A belt tensioner is sold with its sprung arm held back, and this loose part holds it. The fitter takes the spring's load off with a wrench, pulls the part out by hand, and can put it back years later.

It passes through a 5.3 mm hole in the arm's ear, parallel to the pivot. The ear is 9.5 mm thick. Going on from the ear's rear face, a fixed aluminium finger begins after 1.5 mm. The part lies sideways against the finger's flank and ends on a shoulder 16 mm behind the ear, where flank and shoulder meet in a 2.4 mm radius. The arm presses it on the flank with 965 N. The arm's front face is 5 mm in front of the ear, and the fingers need at least 30 mm beyond that. 100,000 a year.

A plain round pin does it, because the side load itself creates the friction that keeps it in. No groove or clip is needed, and it slides out once the load is off.

The shank is 5 mm, with 0.3 mm of play in the ear. In shear it sees 965 / 19.6 = 49 MPa. Bending counts for more: if the finger pushes midway along the contact, about 8 mm behind the ear, the stress is 965 × 7.8 / 12.3 = about 610 MPa. C45 hardened to 45 HRC carries that.

The tip is a blunt cone, about 3 mm long with its rounded edge, that stays clear of the radius in the finger's corner, so the straight shank bears on the flank. It also finds the hole when the pin goes back in.

At 70 mm long, the pin leaves 39.5 mm in front of the arm's face to grip. It is cut and pointed from wire in a header, then hardened and blackened.

The model, in CadQuery:

```python
"""Lock pin."""

import math

import cadquery as cq

pin_d = 5
pin_length = 70
pin_chamfer = 0.3


def pin_outline():
    """Half section of the lock pin; its point clears the finger's round corner, so that its shank bears"""
    r = pin_d / 2
    radius = 1.5  # rounds the corner between point and shank
    slope = math.atan2(r - pin_chamfer, r)  # of the point, from the pin's axis
    setback = radius * math.tan(slope / 2)
    return (
        cq.Workplane("XZ")
        .moveTo(0, 0)
        .lineTo(pin_chamfer, 0)
        .lineTo(r - setback * math.sin(slope), r - setback * math.cos(slope))
        .tangentArcPoint((r, r + setback), relative=False)
        .lineTo(r, pin_length - pin_chamfer)
        .lineTo(r - pin_chamfer, pin_length)
        .lineTo(0, pin_length)
        .close()
    )


result = pin_outline().revolve(360, (0, 0, 0), (0, 1, 0))
```
